- The arm that carries one drive wheel of a warehouse robot and lets it follow the floor by 3.5 degrees each way.
- Datum: the wheel's axle; distances run rearward and up.
- Wheel shaft: a fixed tail, 15 mm across and 24 mm long, with a flat 6.5 mm above its axis. A steel cap presses on the flat, with two M6 screws 15 mm ahead of and behind the axle.
- Pivot: 160 mm behind, 33 mm below. Two flanged bushes, 18 mm outside.
- Brake: four M4 screws on a 64 mm circle round the axle, at its level and below.
- Spring: presses down 66 mm ahead, on a 28 mm seat held by an M8 screw.
- Two rubber buffers, 21 mm across, limit the swing from above and below, 80 mm ahead of the pivot.
- The chassis floor lies 49.7 mm below the axle.
- Loads: 280 N on the tyre, 65 mm outboard of the arm's middle; 16 N m motor torque.
- 600 a year.

The wheel stands square only if shaft and pivot are parallel, so both bores are reamed in one set-up. The arm is milled from 24 mm thick 6061-T6, the length of the shaft's tail.

Its top is one flat, 6.2 mm above the axle, for cap, spring seat and upper buffer. It cuts the 15 mm shaft bore open. The shaft's flat stands 0.3 mm proud of it, so the cap squeezes the shaft and not the arm.

The underside follows the parts. It drops to 35 mm below the axle to take the brake's screws, rises to leave a bar 23.2 mm deep where the buffers work, and drops again round the pivot. There it keeps 5 mm of metal under the bush and clears the floor by over 2 mm at both ends of the swing.

In the bar, the offset tyre load gives 18 N m of twist, about 7 MPa. The motor's 16 N m bends it by another 7 MPa. Both are low for this alloy.

CAD program (CadQuery, mm):

```python
"""Rocker. The axle runs along x through the origin. The shaft's flat stands proud of the top, so the cap squeezes it."""

import cadquery as cq

PITCH = {2: 0.4, 3: 0.5, 4: 0.7, 5: 0.8, 6: 1, 8: 1.25}
CLEAR = {2: 2.4, 3: 3.4, 4: 4.5, 5: 5.5, 6: 6.6, 8: 9}
CORE = {2: 1.6, 3: 2.5, 4: 3.3, 5: 4.2, 6: 5, 8: 6.8}
DRILL_POINT = 0.3  # length of a 118 degree point, in diameters
RUN_OUT = 3  # pitches of drilled hole under a blind thread


def both_ends(points):
    """Points of the rear half, after their mirror images at the front."""
    return [(x, -y) for x, y in points] + points


SHAFT_TAIL_D = 15
ROCKER_W, ROCKER_TOP = 24, 6.2
ROCKER_BELLY = [(-80, -10), (-48, -10), (-24, -35), (24, -35), (44, -17), (112, -17), (148, -47), (175, -47), (175, -22), (125, ROCKER_TOP)]
PIVOT = (160, -33)
SPRING_Y = -66
BUSH_D = 18
CLAMP_SCREWS = both_ends([(0, 15)])
CLAMP_THREAD = 15
BRAKE_PCD = 64


def blind_thread(d, depth):
    """What drill and tap take out below z = 0."""
    core, floor = CORE[d] / 2, depth + RUN_OUT * PITCH[d]
    return (
        cq.Workplane("XZ")
        .polyline([(0, 0), (0, -floor - DRILL_POINT * CORE[d]), (core, -floor), (core, -depth), (d / 2, -depth), (d / 2, 0)])
        .close()
        .revolve(360, (0, 0, 0), (0, 1, 0))
    )


cross_holes = (
    cq.Workplane("YZ")
    .circle(SHAFT_TAIL_D / 2)
    .pushPoints([PIVOT])
    .circle(BUSH_D / 2)
    .polarArray(BRAKE_PCD / 2, 180, 180, 4)  # four of the brake's six
    .circle(CLEAR[4] / 2)
    .extrude(ROCKER_W, both=True)
)

rocker = (
    cq.Workplane("YZ")
    .polyline([(ROCKER_BELLY[0][0], ROCKER_TOP)] + ROCKER_BELLY)
    .close()
    .extrude(ROCKER_W / 2, both=True)
    .edges("|X and (not <Y)")
    .fillet(12)
    .faces("<Y")
    .edges("<Z")
    .fillet(5)
    .cut(cross_holes)
)
rocker = rocker.edges("%CIRCLE").filter(lambda e: abs(2 * e.radius() - BUSH_D) < 0.004).chamfer(0.5)

for x, y in CLAMP_SCREWS:
    rocker = rocker.cut(blind_thread(6, CLAMP_THREAD).translate((x, y, ROCKER_TOP)))

spring_hole = cq.Workplane("XY", origin=(0, SPRING_Y, 0)).circle(8 / 2).extrude(ROCKER_W, both=True)

result = rocker.cut(spring_hole)
```
